One part joins a crawler's recoil spring to the grease cylinder that tightens its chain. Count from the face on which the spring presses, forward positive. Behind it are the spring, 270 mm outside and of 54 mm bar, with up to 200 kN, a central M36x3 tie rod that holds it preloaded with about 165 kN, and a 140 mm stop tube to be welded on 30 mm behind the face. In front, a barrel of 80 mm bore and 109 mm outside diameter is welded on and holds grease at up to 480 bar. The M16x1.5 grease valve points sideways at 65 mm. The whole passes through a 275 mm opening and slides on bars, in dirt. 200 are required a year.

Spring and grease press on the part from opposite sides, so I keep the steel between them solid: one piece of S355, turned from a sawn slug.

The flange is 272 mm across and 25 mm thick, with 4 mm chamfers that ride over dirt on the bars. A 158 mm pilot, 30 mm long, centres the coil and backs the flange. The coil's middle then presses only 29 mm outside the pilot, and 200 kN × 29 mm over the pilot's circumference gives about 110 MPa of bending.

In front stands a 120 mm boss that ends at 114 mm, which gives the side valve room ahead of the flange and offers a shoulder for the barrel's weld. A spigot 40 mm long centres the barrel.

The rod's thread is 54 mm deep. A 12 mm hole from the spigot's end meets an 8 mm one from the valve; more than 20 mm of steel separates them from the rod's hole. The valve's seat is milled flat for its sealing washer.

The part in CadQuery (millimetres):

```python
"""Cylinder base. The spring's front seat, and the bottom of the grease cylinder."""

from math import radians, tan
import cadquery as cq

SPRING_D = 270
SPRING_WIRE = 54
SEAT_T = 25
SEAT_PILOT_D = SPRING_D - 2 * SPRING_WIRE - 4
SEAT_PILOT_L = 30
SEAT_D, SEAT_CHAMFER = SPRING_D + 2, 4
ROD = 36
ROD_PITCH = 3
ROD_DEPTH = 50
BASE_BOSS_D, BASE_BOSS_L, BASE_SPIGOT_L, GREASE_HOLE = 120, 114, 40, 8
VALVE_Z = 65
VALVE_SEAT = 57
VALVE = 16
VALVE_PITCH = 1.5
VALVE_L = 18
BARREL_BORE = 80
DRILL_POINT = tan(radians(20))


def revolved(corners):
    """A half section (radius, z) revolved about z."""
    return cq.Workplane("XZ").polyline(corners).close().revolve(360, (0, 0, 0), (0, 1, 0))


def blind_hole(d, depth, pitch=0, point=DRILL_POINT):
    """A blind hole from z = 0 down. With a pitch it is tapped so deep, and drilled three pitches further."""
    core, floor = (d - pitch) / 2, depth + 3 * pitch
    steps = [(d / 2, -depth), (core, -depth)] if pitch else []
    return revolved([(0, 0), (d / 2, 0), *steps, (core, -floor), (0, -floor - core * point)])


pilot, r, boss, spigot, top = SEAT_PILOT_D / 2, SEAT_D / 2, BASE_BOSS_D / 2, BARREL_BORE / 2 - 0.1, BASE_BOSS_L + BASE_SPIGOT_L

base = revolved([
    (0, -SEAT_PILOT_L), (pilot - 4, -SEAT_PILOT_L), (pilot, 4 - SEAT_PILOT_L), (pilot, 0),
    (r - SEAT_CHAMFER, 0), (r, SEAT_CHAMFER), (r, SEAT_T - SEAT_CHAMFER), (r - SEAT_CHAMFER, SEAT_T),
    (boss + 5, SEAT_T), (boss, SEAT_T + 5), (boss, BASE_BOSS_L),
    (spigot, BASE_BOSS_L), (spigot, top - 1), (spigot - 1, top), (0, top),
])

rod_end = cq.Workplane("XY", origin=(0, 0, -SEAT_PILOT_L))
base = base.cut(rod_end.circle(ROD / 2).extrude(ROD_DEPTH + 4))
base = base.cut(rod_end.circle((ROD - ROD_PITCH) / 2).extrude(ROD_DEPTH + 4 + 3 * ROD_PITCH))

base = base.cut(blind_hole(12, top - VALVE_Z + 6).translate((0, 0, top)))

base = base.cut(cq.Workplane("YZ", origin=(VALVE_SEAT, 0, VALVE_Z)).circle(15).extrude(boss))
for hole in (blind_hole(VALVE, VALVE_L + 2, VALVE_PITCH), blind_hole(GREASE_HOLE, VALVE_SEAT)):
    base = base.cut(hole.rotate((0, 0, 0), (0, 1, 0), 90).translate((VALVE_SEAT, 0, VALVE_Z)))

result = base
```
